Each copper-graphite brush lever in our motor swings on a brass pin. Current must not pass through that pivot, or it will burn. Please design the piece between the two.

Take the lever's rear face as zero. The lever is 6 mm thick, and its eye is 3.3 mm inside and 5.2 mm outside. The pin is 1.5 mm in diameter. Behind, a fixed plastic boss of 3.6 mm ends 0.9 mm from the lever. In front, a steel clip on the pin begins 6.2 mm from zero. The brittle lever should rub on neither.

The lever swings through 36° in all, slowly, as it wears or is lifted. The side load stays below 2 N. It is dry, with carbon dust, from −30 to 100 °C. The piece stays in the lever for life. The year's need is 60,000.

The piece has to insulate, slide dry on brass and hold its size at 100 °C. Moulded PPS-GF40 does all three, and 60,000 a year pay for a small tool.

The sleeve is 3.2 mm outside, leaving 0.05 mm all round in the eye for adhesive. Its 1.7 mm bore gives 0.1 mm a side on the pin, so carbon dust doesn't jam it. The wall is 0.75 mm. With 2 N on 1.5 × 6.9 mm the bearing pressure is only 0.2 MPa.

A flange, 4.6 mm across and 0.8 mm thick, lies on the lever's rear face. It sets the depth when the bush is bonded in, and leaves 0.1 mm to the boss. The front end reaches 6.1 mm, 0.1 mm past the lever, so the clip meets plastic and never graphite. The front edge is chamfered to enter the eye, and the flange's rim has draft.

CAD program (FreeCAD, mm):

```python
"""Brush bush. Keeps the current out of the pivot. z = 0 is the underside of its flange."""

import math
import FreeCAD as App
import Part
from FreeCAD import Vector

LEAD_IN = 0.3
DRAFT = 1
BRUSH_W = 6
BUSH_D, BUSH_BORE, BUSH_FLANGE_D, BUSH_FLANGE_T = 3.2, 1.7, 4.6, 0.8
BRUSH_PLAY = 0.1  # the sleeve stands out of the lever's front face by this; as much is left free to the clip, and from the flange to the boss


def taper(length, degrees=DRAFT):
    return length * math.tan(math.radians(degrees))


def half_section(*corners):
    """The face of a round piece, from its (radius, z) corners."""
    points = [Vector(radius, 0, z) for radius, z in corners]
    return Part.Face(Part.makePolygon(points + points[:1]))


r, end = BUSH_D / 2, -BRUSH_W - BRUSH_PLAY
section = half_section((BUSH_BORE / 2, end), (r - LEAD_IN / 2, end), (r, end + LEAD_IN), (r, 0), (BUSH_FLANGE_D / 2, 0),
                       (BUSH_FLANGE_D / 2 - taper(BUSH_FLANGE_T), BUSH_FLANGE_T), (BUSH_BORE / 2, BUSH_FLANGE_T))
bush = section.revolve(Vector(0, 0, 0), Vector(0, 0, 1), 360)

result = bush
Part.show(result)
```
